When power fails, springs push this plate against a lined disc and stop a robot's arm from dropping. A ring magnet pulls it back by 0.2 mm, or 0.5 mm when worn.

All sizes from the shaft's axis, in mm:
- Magnet: inner pole out to radius 43, outer pole from 58 to 71. It needs flux across about 1,850 mm² of inner pole.
- Nine springs of 133 N at radius 64.5, every 30 degrees except at 60, 180 and 300.
- At those three angles stand fixed spacers, 9 across, at the same radius. They guide the plate and take its torque, 20 N m.
- Lining: ring from radius 50.5 to 59.5, which must bear fully.
- Lead ducts, 18 x 10, at 105 and 255 degrees, middle at radius 66.8.
- A hub up to 69 across turns inside. The housing's bore is 145.
- At most 8.5 of height is free.
- 3,000 a year.

It has to carry flux, stay flat and slide, so it is a plain plate of mild steel. Laser cutting makes all its notches at once from 8 mm plate. Grinding both faces to 7.7 mm gives the flatness that a 0.2 mm gap needs.

The thickness follows from the flux. At radius 43 it offers 2π x 43 x 7.7 = 2,080 mm², a little more than the 1,850 mm² of pole. The bore of 71 mm clears the hub by at least 1 mm, and the outside of 142 mm covers the outer pole.

Three notches, 9.4 mm wide, ride on the spacers with 0.2 mm a side. They open outward, and end at radius 59.8, just outside the lining, so the friction face is unbroken. At 64.5 mm radius each spacer takes about 100 N if they share evenly. Two wider notches clear the lead ducts by 0.6 mm.

The part in FreeCAD (millimetres):

```python
"""Brake armature."""

import math
import FreeCAD as App
import Part
from FreeCAD import Vector

WINDOW_R, WINDOW, WINDOW_AT = 66.8, (18, 10), (105, 255)  # for the ducts of the phase leads and of the thermistors' leads
BRAKE_D = 142
BRAKE_PCD = 129
SPACER_AT = (60, 180, 300)
ARMATURE_T = 7.7
ARMATURE_BORE = 71
SPACER_D = 9
SPACER_PLAY = 0.4
DUCT_ROOM = 0.6  # round the lead ducts


def turn(point, angle):
    c, s = math.cos(math.radians(angle)), math.sin(math.radians(angle))
    return point[0] * c - point[1] * s, point[0] * s + point[1] * c


def slot_outline(spot, width, way, reach=40):
    """A slot with a round end at spot, open toward the angle way."""
    r = width / 2
    sides = Part.makePolygon([Vector(0, -r, 0), Vector(reach, -r, 0), Vector(reach, r, 0), Vector(0, r, 0)])
    end = Part.Arc(Vector(0, r, 0), Vector(-r, 0, 0), Vector(0, -r, 0)).toShape()
    slot = Part.Face(Part.Wire(sides.Edges + [end]))
    slot.Placement = App.Placement(Vector(spot[0], spot[1], 0), App.Rotation(Vector(0, 0, 1), way))
    return slot


def duct_notch(angle=0, reach=20):
    """Room for a lead duct in the brake's rim."""
    inner = WINDOW_R - WINDOW[1] / 2 - DUCT_ROOM
    width = WINDOW[0] + 2 * DUCT_ROOM
    notch = Part.makeBox(reach, width, ARMATURE_T, Vector(inner, -width / 2, 0))
    corners = [e for e in notch.Edges
               if abs(e.CenterOfMass.x - inner) < 1e-4 and e.BoundBox.ZLength > ARMATURE_T / 2]
    notch = notch.makeFillet(WINDOW[1] / 2 + DUCT_ROOM, corners)
    notch.rotate(Vector(0, 0, 0), Vector(0, 0, 1), angle)
    return notch


armature = Part.makeCylinder(BRAKE_D / 2, ARMATURE_T)
armature.rotate(Vector(0, 0, 0), Vector(0, 0, 1), SPACER_AT[0])  # the rim's seam falls in a slot
armature = armature.cut(Part.makeCylinder(ARMATURE_BORE / 2, ARMATURE_T))
for a in WINDOW_AT:
    armature = armature.cut(duct_notch(a))
for a in SPACER_AT:
    slot = slot_outline(turn((BRAKE_PCD / 2, 0), a), SPACER_D + SPACER_PLAY, a)
    armature = armature.cut(slot.extrude(Vector(0, 0, ARMATURE_T)))

result = armature
Part.show(result)
```
